A robot vacuum rests its nose on one small trailing wheel, and that wheel is your part. It runs on a fixed steel pin 3 mm in diameter, whose axis is 9 mm above the floor. Measured from the pin's axis and the middle of the fork, the cheeks stand at ±7.6 mm beside the pin, closing to ±7.5 mm at the fork's roof, which is 11.5 mm up. The fork swivels about an upright axis 4.5 mm ahead of the pin. Round that axis it has a skirt of 13.9 mm inside radius, which ends 3.5 mm above the pin's axis; on it the head of the fork's stem, 7 mm in diameter, hangs down to 10.1 mm.

The load is 3 N, with drops off a 12 mm door sill. Travel is 0.27 m/s, and the machine often turns on the spot. Expect dust and hair; nobody will ever grease it. It must not mark floors. Yearly need: 60,000.

The pin height fixes the diameter at 18 mm, so at 0.27 m/s the wheel turns at about 290 rpm. Acetal runs dry on steel, and the pressure is small: even if only the middle 2 mm of the bore bears, it is 3 N / (3 × 2 mm²) = 0.5 MPa.

I make it wide, 14.4 mm, but crown the tread by 1.3 mm toward each edge. On a hard floor it then touches near its middle, so the fork can swivel without dragging a wide tread sideways. The crown also keeps the tread's corners clear of the fork's skirt: at its lower edge they reach 13.2 mm from the swivel axis, inside its 13.9 mm.

Only the hub has the full width. It leaves 0.4 mm to each cheek, while the tread stops 0.4 mm shorter on each side, so the small hub faces do any rubbing. Between hub and rim is a single 2 mm web in the middle plane. This keeps the sections thin and lets both mould halves draw freely. The bore is 3.1 mm in the middle and widens toward both ends for the same reason.

CAD program (build123d, mm):

```python
"""Caster wheel. Its axis is z here, and lies level in the machine; z = 0 is its middle plane."""

from build123d import *

PLAY = 0.2
CASTER_D = 18
CASTER_W = 14.4
CASTER_PIN = (3, 20)

r, half, inner = CASTER_D / 2, CASTER_W / 2, (CASTER_PIN[0] + PLAY) / 2
with BuildPart() as wheel:
    with BuildSketch(Plane.XZ) as section:
        with BuildLine():
            ThreePointArc((r - 1.3, 0.4 - half), (r, 0), (r - 1.3, half - 0.4))
            Polyline((r - 1.3, half - 0.4), (r - 2.7, half - 0.4), (r - 2.9, 1), (3.4, 1), (3.3, half), (inner + 0.06, half), (inner - 0.05, 0),
                     (inner + 0.06, -half), (3.3, -half), (3.4, -1), (r - 2.9, -1), (r - 2.7, 0.4 - half), (r - 1.3, 0.4 - half))
        make_face()
    revolve(section.sketch, Axis.Z)

result = wheel.part
```
